- Covers a hand hole in a robot's hollow link arm, through which fitters reach the cable conduit.
- Datum: the centre of the hole, which is 84 × 84 mm with rounded corners, in a flat painted face at least 135 mm wide.
- Four M6 threads round it, 104 × 104 mm apart.
- The arm swings through 133°, and the cover must not rattle or catch passing hoses.
- No pressure and no load but its own weight; weld spatter outside.
- 600 a year.

Nothing pushes on this cover, so it only has to lie flat and stay on. A 124 mm square overlaps the hole by 20 mm on every side. That puts 10 mm of sheet outside each screw's centre and still leaves the cover inside the flat of the arm.

It is cut by laser from 3 mm DC01. With screws only 104 mm apart, that thickness sits tight without ribs or folded edges, so no bending is needed. The holes are 6.6 mm for M6.

The corners have a 5 mm radius and the whole piece is tumbled, so no sharp edge is left to cut a hose or a hand. Powder coating finishes it.

The model, in FreeCAD:

```python
"""Hatch."""

import FreeCAD as App
import Part
from FreeCAD import Vector

CLEAR = {3: 3.4, 4: 4.5, 5: 5.5, 6: 6.6, 8: 9, 10: 11, 12: 13.5, 16: 17.5, 20: 22, 24: 26}
LID_T = 3
HATCH_SIZE = 124


def oblong(long, wide):
    return [(i * long / 2, j * wide / 2) for i, j in ((1, 1), (-1, 1), (-1, -1), (1, -1))]


HATCH_SCREWS = oblong(HATCH_SIZE - 20, HATCH_SIZE - 20)

hatch = Part.makeBox(HATCH_SIZE, HATCH_SIZE, LID_T, Vector(-HATCH_SIZE / 2, -HATCH_SIZE / 2, 0))
corners = [e for e in hatch.Edges if abs(e.BoundBox.ZLength - LID_T) < 0.01]
hatch = hatch.makeFillet(5, corners)

screws = [Part.makeCylinder(CLEAR[6] / 2, LID_T + 2, Vector(x, y, -1)) for x, y in HATCH_SCREWS]
hatch = hatch.cut(screws)

result = hatch
Part.show(result)
```
